All of a robot arm's power and data enter through one plate on its connector box. Design that plate, ten a year.

The datum is the centre of the box's rim, x along its long side. The rim is 340 × 216 mm outside. Your plate covers it from x = 20 to the end; another covers the rest, and they meet over a 12 mm bridge. M5 threads are at x 40 and 140, y ±102.

- Power: a 40-pole panel housing with a 43 × 113 mm flange. Its body, 35 × 81 mm, passes through. M4 screws, put in from outside, are 32 × 103 mm apart. The hood's latches need 25 mm each side of the centre.
- Data: an M12 socket with an M16 body and a 20 mm hexagon, held by a lock nut.

Plugs are pulled by hand. The box must be dust-tight and stand water jets.

Both connectors seal on a flat face and are pulled at, so the plate must be flat and stiff enough not to flex under a hand. I use 4 mm S235, laser cut to 149.5 × 216 mm with 6 mm corners, then tapped and painted.

The large housing sits at (70, 10) in a 36 × 82 mm opening, half a millimetre clear all round. Its four M4 threads are cut in the plate itself: 4 mm gives nearly six turns, and no loose M4 nuts can fall into the box. The data socket goes through a 16.2 mm hole at (125, 65). There its hexagon stays 18 mm away from the hood's latches, so either plug comes off with the other in place.

The inner edge lies at x = 20.25, over the bridge, which backs the seam. Four 5.5 mm holes take the cover screws. Metal laid dry on metal would let water in, so the plate goes on with a bead of flange sealant along the rim, inside the screws, and along the bridge. The M4 threads go right through, so their screws go in with thread locker, which closes them.

The model, in FreeCAD:

```python
"""Socket plate."""

import FreeCAD as App
import Part
from FreeCAD import Vector

CLEAR = {3: 3.4, 4: 4.5, 5: 5.5, 6: 6.6, 8: 9, 10: 11, 12: 13.5, 16: 17.5, 20: 22, 24: 26}


def corners(a, b, x=0, y=0):
    return [(x + i * a, y + j * b) for i, j in ((1, 1), (-1, 1), (-1, -1), (1, -1))]


BOX_W = 340
BOX_H = 216
BOX_PLATE_T = 4
BOX_SPLIT = 20
SOCKET_PLATE_SCREWS = corners(50, BOX_H / 2 - 6, 90)
MOTOR_SOCKET, MOTOR_SOCKET_CUT = (70, 10), (36, 82)
MOTOR_SOCKET_SCREWS = corners(16, 51.5, *MOTOR_SOCKET)  # heavy-duty connector, size 16 B
DATA_SOCKET = (125, 65)


def holes(d, points):
    """Cylinders of diameter d that pass through the plate at each point."""
    return [Part.makeCylinder(d / 2, BOX_PLATE_T + 2, Vector(x, y, -1)) for x, y in points]


length = BOX_W / 2 - BOX_SPLIT - 0.5
plate = Part.makeBox(length, BOX_H, BOX_PLATE_T, Vector((BOX_SPLIT + BOX_W / 2 - length) / 2, -BOX_H / 2, 0))
plate = plate.makeFillet(6, [e for e in plate.Edges if e.BoundBox.ZLength > BOX_PLATE_T / 2])

width, height = MOTOR_SOCKET_CUT
motor_socket = Part.makeBox(
    width, height, BOX_PLATE_T + 2, Vector(MOTOR_SOCKET[0] - width / 2, MOTOR_SOCKET[1] - height / 2, -1)
)

result = plate.cut([
    *holes(CLEAR[5], SOCKET_PLATE_SCREWS),
    motor_socket,
    *holes(16.2, [DATA_SOCKET]),
    *holes(4, MOTOR_SOCKET_SCREWS),  # socket screws, M4 tapped through
])
Part.show(result)
```
